The output member of a micro servo takes 0.245 N m at stall from an 8-tooth steel pinion (module 0.3, 20°, shifted outward by half a module) 6.0 mm away and passes it to a horn. In mm above its underside: the pinion reaches 2.34; a ball bearing of 5 bore and 2 width starts at 3.65, with an inner ring 5.7 across and an outer ring that must not be touched; the case ends at 6.4; and the horn's 21-tooth serration, 4.85 across with an M2 screw, ends at 9.6. A 1.49 spindle is fixed centrally from below, up to 3.5. Two plastic lugs, reaching in to 4.05 from the axis from 2.4 upwards, with their stop faces in one plane, 0.8 from the axis towards the pinion, must halt it 90° each way; the case leaves 9.9 across there and 10.1 round the teeth. Yearly need: 100,000.

The teeth carry 0.245 / 0.0048 = 51 N, and I estimate 730 MPa at the root on a 2.2 mm face. That calls for alloy steel, hardened here to 34 HRC and nickel plated.

A hob could neither run out under the stop nor cut the serration, so I mould the blank in metal with 32 teeth, hub, stop and serration in one. Journal, thread and spindle seat are then machined in one chucking, to run true.

The stop is 1.6 mm wide with flat faces and reaches 4.85 mm from the axis. It bears on 0.8 × 1.1 mm of each lug, 63 MPa at stall, where a round pin would dent the plastic.

The 4.99 mm journal slides in the bearing. Its shoulder is 5.7 mm across, so it meets the inner ring only, and a 4.8 mm groove at its foot lets the ring seat fully. The spindle's hole is 1.465 mm, a 0.025 mm press. The M2 thread is 4 mm deep and countersunk.

The model, in CadQuery:

```python
"""Output gear, standing with its underside on z = 0. The Z_ heights count from the underside of the servo's case, 19.5 mm (Z_OUTPUT) lower."""

import math
import cadquery as cq

Z_RING = 25.9
Z_DECK = 15.4
LEAD_IN, SMALL_LEAD_IN, BREAK = 0.3, 0.15, 0.08  # the smaller ones where a wall is too thin for more
WHEEL = (0.3, 32, -0.5, 1)
PRESSURE_ANGLE, BACKLASH, TIP_ROOM = 20, 0.015, 0.25
FACE_1, FACE_2, FACE_3, FACE_OUT = 1.2, 0.7, 1.1, 2.2
WHEEL_GAP = 0.3
CASE_GAP = 0.2
END_PLAY = 0.06
Z_WHEEL_1 = Z_DECK + CASE_GAP
Z_WHEEL_2 = Z_WHEEL_1 + FACE_1 + WHEEL_GAP
Z_WHEEL_3 = Z_WHEEL_2 + FACE_2 + WHEEL_GAP
Z_OUTPUT = Z_WHEEL_3 + FACE_3 + WHEEL_GAP
Z_SPLINE, SPLINE_D, SPLINE_ROOT, SPLINE_TEETH, SPLINE_CHAMFER = 29.1, 4.85, 4.35, 21, 0.25
SPLINE_CREST, SPLINE_CROWN, SPLINE_VALLEY = 0.32, 0.08, 0.1
THREAD_D = 2.0
COUNTERSINK_D = 2.8
THREAD_DEEP, TAP_DRILL, TAP_DRILL_DEEP = 4.0, 1.6, 5.2
BEARING_BORE = 5
BEARING_WIDE = 2
INNER_RING_D = 5.7
BEARING_LIP = 0.75
JOURNAL_D = BEARING_BORE - 0.01  # g6
Z_BEARING = Z_RING - BEARING_LIP - BEARING_WIDE
Z_JOURNAL, Z_SHOULDER = Z_RING - 0.1, Z_BEARING - END_PLAY
HUB_D, Z_HUB = 7.5, Z_BEARING - 0.15
RELIEF_D, RELIEF_WIDE = 4.8, 0.5  # a groove at the journal's foot lets the inner ring reach the shoulder
BUSH_BORE = 1.5
SPINDLE_D = BUSH_BORE - 0.01  # f7
SPINDLE_PRESS = 0.025
SPINDLE_SEAT = SPINDLE_D - SPINDLE_PRESS
STOP_WIDE = 1.6
STOP_D = 9.7


def polar(radius, degrees):
    return radius * math.cos(math.radians(degrees)), radius * math.sin(math.radians(degrees))


def turned(*points):
    """A solid of revolution about z, from its (radius, height) points."""
    return cq.Workplane("XZ").polyline(points).close().revolve(360, (0, 0, 0), (0, 1, 0))


def tip_d(gear):
    module, teeth, shift, addendum = gear
    return module * (teeth + 2 * shift + 2 * addendum)


def root_d(gear):
    module, teeth, shift, _ = gear
    return module * (teeth + 2 * shift - 2 * (1 + TIP_ROOM))


def half_tooth(gear, radius):
    """Half the angle that an involute tooth covers at that radius."""
    module, teeth, shift, _ = gear
    pressure, pitch = math.radians(PRESSURE_ANGLE), module * teeth / 2
    thick = module * (math.pi / 2 + 2 * shift * math.tan(pressure)) - BACKLASH
    here = math.acos(min(pitch * math.cos(pressure) / radius, 1))
    return math.degrees(thick / (2 * pitch) + math.tan(pressure) - pressure - math.tan(here) + here)


def flank_radii(gear):
    """Steps along a flank, from the rounded root to the tip."""
    foot, tip = root_d(gear) / 2 + TIP_ROOM * gear[0], tip_d(gear) / 2
    return [foot + (tip - foot) * k / 5 for k in range(6)]


def gear_outline(gear):
    """A spur gear's section, with a tooth on +x."""
    radii, pitch = flank_radii(gear), 360 / gear[1]
    outline = cq.Workplane("XY")
    for k in range(gear[1]):
        rising, falling, following = (
            [polar(r, n * pitch + side * half_tooth(gear, r)) for r in radii]
            for n, side in ((k, -1), (k, 1), (k + 1, -1))
        )
        outline = (
            outline.spline(rising)
            .threePointArc(polar(radii[-1], k * pitch), falling[-1])
            .spline(falling[::-1])
            .threePointArc(polar(root_d(gear) / 2, (k + 0.5) * pitch), following[0])
        )
    return outline.close()


def spline_outline(z):
    """The output serration: straight flanks and rounded crests."""
    pitch, root, neck = 360 / SPLINE_TEETH, SPLINE_ROOT / 2, SPLINE_D / 2 - SPLINE_CROWN
    crest, valley = math.degrees(SPLINE_CREST / SPLINE_D), math.degrees(SPLINE_VALLEY / SPLINE_ROOT)
    outline = cq.Workplane("XY", origin=(0, 0, z)).moveTo(*polar(neck, -crest))
    for turn in (k * pitch for k in range(SPLINE_TEETH)):
        outline = (
            outline.threePointArc(polar(SPLINE_D / 2, turn), polar(neck, turn + crest))
            .lineTo(*polar(root, turn + pitch / 2 - valley))
            .lineTo(*polar(root, turn + pitch / 2 + valley))
            .lineTo(*polar(neck, turn + pitch - crest))
        )
    return outline.close()


def output_blank():
    """Wheel, hub, stop, journal and serration in one."""
    hub, shoulder, journal, top = (z - Z_OUTPUT for z in (Z_HUB, Z_SHOULDER, Z_JOURNAL, Z_SPLINE))
    seat, tip = JOURNAL_D / 2, tip_d(WHEEL) / 2
    wheel = gear_outline(WHEEL).extrude(FACE_OUT)
    shaft = turned(
        (0, FACE_OUT), (HUB_D / 2, FACE_OUT), (HUB_D / 2, hub), (INNER_RING_D / 2, hub), (INNER_RING_D / 2, shoulder),
        (seat, shoulder), (seat, journal - BREAK), (seat - BREAK, journal), (0, journal),
    )
    stop_x = -math.sqrt((STOP_D / 2) ** 2 - (STOP_WIDE / 2) ** 2)
    stop = (
        cq.Workplane("XY", origin=(0, 0, FACE_OUT))
        .moveTo(0, STOP_WIDE / 2)
        .lineTo(stop_x, STOP_WIDE / 2)
        .threePointArc((-STOP_D / 2, 0), (stop_x, -STOP_WIDE / 2))
        .lineTo(0, -STOP_WIDE / 2)
        .close()
        .extrude(hub - FACE_OUT)
    )
    serration = spline_outline(journal).extrude(top - journal)
    # Lead-ins on the underside, for the teeth and for the spindle
    teeth_lead_in = turned((tip - LEAD_IN, 0), (tip + LEAD_IN, 0), (tip + LEAD_IN, LEAD_IN))
    spindle_lead_in = turned(
        (0, 0), (SPINDLE_SEAT / 2 + SMALL_LEAD_IN, 0),
        (SPINDLE_SEAT / 2 - SMALL_LEAD_IN, 2 * SMALL_LEAD_IN), (0, 2 * SMALL_LEAD_IN),
    )
    return wheel.union(shaft).union(stop).union(serration).cut(teeth_lead_in).cut(spindle_lead_in)


top, point = Z_SPLINE - Z_OUTPUT, TAP_DRILL / 2 / math.tan(math.radians(59))
shoulder = Z_SHOULDER - Z_OUTPUT

# Lead-in for the horn, and the countersunk thread for its screw
horn_lead_in = turned(
    (SPLINE_D / 2 - SPLINE_CHAMFER, top),
    (SPLINE_D / 2 + SPLINE_CHAMFER, top - 2 * SPLINE_CHAMFER),
    (SPLINE_D / 2 + SPLINE_CHAMFER, top),
)
thread = turned(
    (0, top), (0, top - TAP_DRILL_DEEP - point), (TAP_DRILL / 2, top - TAP_DRILL_DEEP),
    (TAP_DRILL / 2, top - THREAD_DEEP), (THREAD_D / 2, top - THREAD_DEEP),
    (THREAD_D / 2, top - (COUNTERSINK_D - THREAD_D) / 2), (COUNTERSINK_D / 2, top),
)
# Relief for the bearing's corner
relief = turned(
    (RELIEF_D / 2, shoulder), (INNER_RING_D / 2, shoulder),
    (INNER_RING_D / 2, shoulder + RELIEF_WIDE), (RELIEF_D / 2, shoulder + RELIEF_WIDE),
)
gear = output_blank().cut(horn_lead_in).cut(thread).cut(relief)
# The spindle's seat runs through into the thread's hole
gear = gear.cut(cq.Workplane("XY").circle(SPINDLE_SEAT / 2).extrude(top))

result = gear
```
